A hub motor's fixed axle lies in a slot on the underside of a cast arm. Your part holds it there from below. The motor must come off for repair with its cable still plugged in, so the axle has to drop out sideways to its length.

From the axle's centre line: the axle is 20 mm in diameter with two horizontal flats 18 apart, and 36 mm of it lies under the arm. The arm's flat underside is 0.5 mm above the centre line. It has four M5 threads, at 22 mm along the axle and 30 across; their middle lies 2 mm farther from the wheel than the middle of those 36 mm.

The motor's peak torque of 18 N m tries to turn the axle. A shock of 700 N on the tyre, 58 mm from the middle of the threads, tries to tilt it. Nothing may work loose. Water splashes here. Two per robot makes 6,000 a year.

The clamp is a block with one slot along the axle, the same section throughout. It is extruded in 6061-T6, cut to 40 mm and drilled with four 5.5 mm holes.

The slot is 20.2 mm wide and 8.5 deep, so its floor meets the lower flat. The block's upper faces stay 1 mm off the arm; all the screws' force therefore goes into the axle.

At 4 N m an M5 screw pulls about 4 kN, together 16 kN. The flats are 8.7 mm wide, so even one of them alone takes 16,000 x 8.7 / 6 = 23 N m before an edge lifts, above the motor's 18. Along the axle the screws pull 2 mm off the middle of the 36 mm, so one flat takes at least 16,000 x (36 / 6 - 2) = 64 N m, against 41 from the shock.

Under the flat 12 mm of metal remains. Each pair of screws bends its half with about 51 N m, on 480 mm³: 107 MPa, under half the alloy's yield. The block is 44 mm wide, which leaves metal outside the screw holes.

The part in build123d (millimetres):

```python
"""Axle clamp. It stays CLAMP_GAP off the arm's saddle, so the screws, tightened crosswise to 4 N m, press both on the axle's flats.

Drawn upside down: x runs along the axle, and z points down from its centre line, away from the arm."""

import math
from collections import namedtuple
from build123d import *

STUB_D = 20
STUB_FLATS = 18
CLAMP_L = 40
CLAMP_W = 44
CLAMP_H = 21
CLAMP_GAP = 1
CLAMP_SCREWS = (22, 30)
Z = Vector(0, 0, 1)
SIDES = (1, -1)


def tan(degrees):
    return math.tan(math.radians(degrees))


def along(x):
    """A plane seen from the side: its points are (y, z)."""
    return Plane.YZ.offset(x)


def both(half):
    """An outline from its right half."""
    return [*half, *((-p[0], *p[1:]) for p in reversed(half) if p[0])]


def corners(points):
    """For each corner (x, y, radius): its place, radius, and the ways to its neighbours."""
    at = [Vector(p[0], p[1]) for p in points]
    return [(b, p[2] if len(p) > 2 else 0, (a - b).normalized(), (c - b).normalized()) for p, a, b, c in zip(points, at[-1:] + at[:-1], at, at[1:] + at[:1])]


def ring(points, plane=Plane.XY):
    """A closed wire through corners (x, y) or (x, y, radius)."""
    arcs = []
    for b, r, u, v in corners(points):
        half = math.radians(u.get_angle(v)) / 2
        arcs.append((b + u * (r / math.tan(half)), b + (u + v).normalized() * (r / math.sin(half) - r), b + v * (r / math.tan(half))) if r else (b, b, b))
    edges = []
    for arc, following in zip(arcs, arcs[1:] + arcs[:1]):
        a, m, b, c = (plane.from_local_coords(p) for p in (*arc, following[0]))
        edges += [Edge.make_three_point_arc(a, m, b)] if (a - b).length > 1e-6 else []
        edges.append(Edge.make_line(b, c))
    return Wire(edges)


def peg(at, way, d, height, angle=0):
    """A cylinder, or a cone that narrows by angle a side."""
    plane = Plane(at, z_dir=way)
    return Solid.make_cone(d / 2, d / 2 - height * tan(angle), height, plane) if angle else Solid.make_cylinder(d / 2, height, plane)


Bore = namedtuple("Bore", "at way d depth kind sink", defaults=("drill", 0))  # kind: drill, ream or tap; sink: a countersink's diameter


def bores(table):
    cutters = []
    for at, way, d, depth, _, sink in table:
        cutters.append(peg(Vector(at) - way, way, d, depth + 1))
        if sink:
            cutters.append(peg(Vector(at) - way * 0.5, way, sink + 1, (sink - d) / 2 + 1, 45))
    return cutters


def grid(x, y, wide, long):
    return [(x + a * wide / 2, y + b * long / 2) for a in SIDES for b in SIDES]


CLAMP_SEATS = grid(0, 0, *CLAMP_SCREWS)
CLAMP = both([(CLAMP_W / 2, CLAMP_H, 1), (CLAMP_W / 2, CLAMP_GAP / 2, 0.5), (STUB_D / 2 + 0.1, CLAMP_GAP / 2, 0.5), (STUB_D / 2 + 0.1, STUB_FLATS / 2, 5)])  # as (y, z) from the axle
CLAMP_HOLES = [Bore((x, y, CLAMP_H), -Z, 5.5, CLAMP_H) for x, y in CLAMP_SEATS]

with BuildPart() as clamp:
    with BuildSketch(along(0)):
        add(Face(ring(CLAMP)))
    extrude(amount=CLAMP_L / 2, both=True)
    add(bores(CLAMP_HOLES), mode=Mode.SUBTRACT)

result = clamp.part
```
